Front and rear of an outdoor robot each carry a glowing band between an upper and a lower body shell. A dark piece must break the band 200 mm to either side of the middle, so that its end reads as a separate lamp. Taking that point at the band's mid-height as the datum, the shells' edges lie about 16 mm above and below, and a dark mask ends 30 mm inboard; some light should show between. The coloured lens lies 3.1 mm under the shells' outer surface and curves gently. The lower shell is pulled off for service and mustn't catch. There is no load beyond sun, rain and washing, and we need 200 a year.

Nothing pushes on this piece, so it can be a plain flat plate, bonded to the face of the lens. Black ASA blocks the light and stands the sun, and printing it lying flat needs no tool.

It is 2.4 mm thick, so on the lens it stays just under the shells' surface. It reaches 15 mm up but only 12 mm down, which leaves about 4 mm to the lower shell when that is pulled away. The inner end stands 18 mm from the datum and leaves a lit slit of about 12 mm beside the mask. The outer end slants from 10 mm at the bottom to 34 mm at the top. Both faces are alike, so the same piece turned over serves the other side. The corners have a 1 mm radius.

The part in build123d (millimetres):

```python
"""Lamp divider."""

import math
from build123d import *

DIVIDER = [(-18, -12), (10, -12), (34, 15), (-18, 15)]
DIVIDER_T = 2.4


def rounded(points, closed=True, grow=0):
    """A line through points (x, y, corner radius if any), moved to its right by grow."""
    spots, n, corners = [Vector(p[:2]) for p in points], len(points), []
    for k, p in enumerate(spots):
        come = (p - spots[k - 1] if closed or k else spots[1] - p).normalized()
        go = (spots[(k + 1) % n] - p).normalized() if closed or k < n - 1 else come
        turn = math.atan2(come.cross(go).Z, come.dot(go))
        right = (come + go).normalized().cross(Vector(0, 0, 1))
        p += right * (grow / math.cos(turn / 2))
        r = math.copysign(points[k][2], turn) + grow if len(points[k]) > 2 else 0
        back = r * math.tan(turn / 2)
        corners.append((p - come * back, p - right * (r / math.cos(turn / 2) - r), p + go * back) if back > 1e-6 else (p,))
    edges = []
    for k, corner in enumerate(corners):
        if len(corner) > 1:
            edges.append(Edge.make_three_point_arc(*corner))
        if (closed or k < n - 1) and (corners[(k + 1) % n][0] - corner[-1]).length > 1e-6:
            edges.append(Edge.make_line(corner[-1], corners[(k + 1) % n][0]))
    return Wire(edges)


def outline(points, grow=0):
    """The face inside anticlockwise points (x, y, corner radius if any), grown all round."""
    return Face(rounded(points, grow=grow))


with BuildPart() as divider:
    extrude(outline([(*p, 1) for p in DIVIDER]), DIVIDER_T / 2, both=True)

result = divider.part
```
